On a plug-in module, a spring-loaded catch must keep a release lever shut until a finger pushes it left, and must let the lever push it aside when closing; 50,000 a year, indoors, dry. Measured in mm from the right end of its slot, on the slot's centre line at the panel's back, the slot is 11.5 long and 3.9 high through a 2 mm wall, the lever's opening runs down from it between 0 and 2.8 left, the lever fills 0.2 to 2.6 left and 3.3 below to 1 above, with its front 1.5 behind the panel's back, and a spring of 3.4 diameter pushes right with 2.4 to 4.5 N at 14 left, 2 behind and 0.5 below. A steel wall stands 4 behind the panel's back and the panel's upper wall 3.1 above the centre line, and someone pulling at the locked lever loads the catch with up to 50 N forwards.

Acetal runs on the panel without grease, and injection moulding makes nose and bolt in one piece. The nose is 8 long, so the 11.5 slot stops it after 3.5 mm. The lever is free after 2.6, which leaves 0.9 to spare.

Behind the panel a plate of 14 x 5.8 x 1.4 covers the lever's full width. It is higher than the slot, so it cannot fall out through the front. A 50 N pull, 1.4 mm out from the edge of the lever's opening, bends it with 70 N mm: 70 / 1.9 = 37 MPa, safe for acetal.

A hollow rim on the plate reaches to 0.3 from the steel wall, keeps the slider from tipping and gives the spring its seat. It stops short of the lever.

The nose stands 3 mm proud for the finger. Its right end is a steep ramp, 32° from the lever's direction of travel, so that the closing lever wedges the slider left.

CAD program (OpenSCAD, mm):

```openscad
// Lock slider. The origin is its right end, on the back of the panel's face; +z is toward the finger.

$fn = 96;

CORNER_R = 0.5;
PANEL_D = 6;
WALL = 2;
RIB = 1.2;
DRAFT = 1;
PLAY = 0.2;
STACK = 0.3;  // room where a moulded size meets a bent one
HANDLE_T = 2.4;
SLIDER_H = 3.5;
SLIDER_L = 8;
SLIDER_PROUD = 3;
RAMP = 32;
// the slider's plate behind the panel
BOLT_L = 14;
BOLT_H = 5.8;
BOLT_T = 1.4;

eps = 0.01;

crest = WALL + SLIDER_PROUD;
depth = PANEL_D - WALL - STACK;
ramp = HANDLE_T + 3 * PLAY;

// A block between these limits, with round corners; it narrows upward from z = 0.
module window(x0, x1, y0, y1, h, r = CORNER_R) {
    hull()
        for (x = [x0 + r, x1 - r], y = [y0 + r, y1 - r])
            translate([x, y, 0])
                cylinder(h = h, r1 = r, r2 = r - h * tan(DRAFT));
}

// the right ramp throws the freed handle out, and the closing handle cams it aside
module ramps() {
    drop = crest + 0.1 + eps;
    rotate([90, 0, 0])
        linear_extrude(2 * SLIDER_H, center = true)
            polygon([
                [-ramp + drop * tan(RAMP), crest - drop],
                [-ramp, crest],
                [2.7 - SLIDER_L, crest],
                [2.7 - SLIDER_L - drop * 2.7 / SLIDER_PROUD, crest - drop],
            ]);
}

// the drafted sides have their nominal size at z = 0
module slider() {
    flare = 2 * 0.1 * tan(DRAFT);
    size = [SLIDER_L + flare, SLIDER_H + flare];
    h = crest + 0.1 + eps;
    inset = 2 * h * tan(DRAFT);
    intersection() {
        translate([-SLIDER_L / 2, 0, -0.1])
            linear_extrude(h, scale = [1 - inset / size.x, 1 - inset / size.y])
                square(size, center = true);
        ramps();
    }
}

// bolt plate and runners
module plate() {
    translate([0, 0, -0.1])
        mirror([0, 0, 1])
            window(-BOLT_L, 0, -BOLT_H / 2, BOLT_H / 2, BOLT_T, 0.3);
}

module runners() {
    translate([0, 0, -0.1 - BOLT_T + eps])
        mirror([0, 0, 1])
            window(0.05 - BOLT_L, -HANDLE_T - 4 * PLAY,
                   0.05 - BOLT_H / 2, BOLT_H / 2 - 0.05,
                   depth - 0.1 - BOLT_T + eps, 0.3);
}

module pocket() {
    translate([0, 0, -depth - eps])
        window(RIB - BOLT_L, -HANDLE_T - 4 * PLAY - RIB,
               RIB - BOLT_H / 2, BOLT_H / 2 - RIB,
               depth - 0.1 - BOLT_T + 3 * eps);
}

union() {
    slider();
    plate();
    difference() {
        runners();
        pocket();
    }
}
```
